The screw that closes a bench vise runs in this nut, anchored at the body's tail. Distances run forward from the tail's rear face.

- The tail has a 71 mm bore and a flat rear face 88 mm wide.
- The screw is Tr28x5, right-handed. Its tip is 9.5 mm behind the face with the jaws closed and 182 mm ahead at full opening, where at least 20 mm of thread must still be engaged.
- A tube with a 50.8 mm bore slides over the nut, and its end comes to 5 mm from the face. Two 10 mm slots in that end let it pass the pins.
- Two 8 mm pins, left and right at 31 mm, end 18 mm from the axis. They may take rotation (43 N m) and the light push of opening.
- Clamping pulls the nut forward with 20 kN.
- The screw's axis may lie 0.5 mm off the bore's.
- A rubber plug, 8 mm deep, closes the rear.
- 2,000 a year.

The thread is needed far forward and the anchor is at the tail, so the nut becomes a tube 231 mm long. Only its front 50 mm are threaded; behind that a 34 mm cored hole clears the screw and shortens the threading. At full opening 24 mm stay engaged, nearly five turns, at about 21 MPa on the flanks.

Ductile iron, cast on a core and then turned, forms tube and flange in one. The finish is black.

An 80 x 8 mm flange bears on the tail's rear face and takes the 20 kN, so the pins don't. Its spigot is 70 mm across and the pin holes are 9 mm, which lets the nut float 0.5 mm each way and find the screw. The spigot is only 3 mm long, to stay clear of the sliding tube. The front tube is 48 mm across, which still clears that bore when floated. The rear end stands 24 mm behind the face, room for the screw's tip and the plug.

CAD program (CadQuery, mm):

```python
"""Main nut. Its rear face lies at z = 0, 24 mm behind the tail's; it reaches forward inside the sliding tube.
Names that end in _X count from the axis on which the vise swivels; the tail's rear face is at -195 there."""

import math
import cadquery as cq

JAW_X = 126  # gripping face of the fixed jaw
GAP = 112
NOSE = 110
TAIL_BORE, NUT_SEAT_X = 71, -195  # clear of the sliding tube, and faced for the nut's flange
PITCH = 5
FLANK = 15
NUT_MINOR_D = 23
NUT_MAJOR_D = 28.5
THREAD_ROOT_W = 1.8
SCREW_L = 296
NUT_L, NUT_D, NUT_CORE_D, NUT_THREAD_L = 231, 48, 34, 50
NUT_BOSS_D, NUT_BOSS_L, NUT_FLANGE_D, NUT_FLANGE_T, NUT_SPIGOT_L, NUT_FLOAT = 58, 16, 80, 8, 3, 1
NUT_FACE = NUT_BOSS_L + NUT_FLANGE_T
NUT_X = NUT_SEAT_X - NUT_FACE
NUT_PIN_D = 8
NUT_PIN_X = -164
GROOVE_PLAY = 0.5
FLANGE_T = 6
STUB_L = 138
FRONT_X = JAW_X + GAP
NOSE_X = FRONT_X + NOSE
STUB_END = -(GROOVE_PLAY + FLANGE_T + STUB_L)
SCREW_X = NOSE_X + STUB_END - SCREW_L
NUT_PHASE = (SCREW_X - NUT_X + PITCH / 2) % PITCH  # the nut's groove lies on the screw's ridge


def thread_grooves(crest_d, root_d, start, turns):
    """One turn of a trapezoidal groove at each lead, right-handed about z."""
    over = math.copysign(0.3, crest_d - root_d)
    crest, root = crest_d / 2 + over, root_d / 2
    mouth = THREAD_ROOT_W / 2 + abs(crest - root) * math.tan(math.radians(FLANK))
    helix = cq.Wire.makeHelix(PITCH, PITCH, root)
    turn = (
        cq.Workplane("XZ")
        .polyline([(root, -THREAD_ROOT_W / 2), (crest, -mouth), (crest, mouth), (root, THREAD_ROOT_W / 2)])
        .close()
        .sweep(cq.Workplane(obj=helix), isFrenet=True)
    )
    return [turn.val().moved(cq.Location((0, 0, start + k * PITCH))) for k in range(turns)]


NUT_THROAT = NUT_L - NUT_THREAD_L
NUT_SPIGOT_D, NUT_SPIGOT_TO = TAIL_BORE - NUT_FLOAT, NUT_FACE + NUT_SPIGOT_L
NUT_BACK = [(NUT_CORE_D / 2, 0), (NUT_BOSS_D / 2, 1.5), (NUT_BOSS_D / 2, NUT_BOSS_L - 3), (NUT_BOSS_D / 2 + 2, NUT_BOSS_L - 1), (NUT_FLANGE_D / 2, NUT_BOSS_L)]  # as cast

nut = (
    cq.Workplane("XZ")
    .polyline([
        *NUT_BACK, (NUT_FLANGE_D / 2, NUT_FACE), (NUT_SPIGOT_D / 2, NUT_FACE),
        (NUT_SPIGOT_D / 2, NUT_SPIGOT_TO), (NUT_D / 2, NUT_SPIGOT_TO),
        (NUT_D / 2, NUT_L - 2), (NUT_D / 2 - 2, NUT_L), (NUT_MINOR_D / 2, NUT_L),
        (NUT_MINOR_D / 2, NUT_THROAT), (NUT_CORE_D / 2, NUT_THROAT - PITCH),
    ])
    .close()
    .revolve(360, (0, 0, 0), (0, 1, 0))
)
grooves = thread_grooves(NUT_MINOR_D, NUT_MAJOR_D, (NUT_THROAT // PITCH - 2) * PITCH + NUT_PHASE, NUT_THREAD_L // PITCH + 4)
nut = nut.cut(cq.Workplane("XY").newObject(grooves))

pin_hole = (
    cq.Workplane("XZ", origin=(0, 0, NUT_PIN_X - NUT_X))
    .circle((NUT_PIN_D + NUT_FLOAT) / 2)
    .extrude(NUT_D, both=True)
)
result = nut.cut(pin_hole)
```
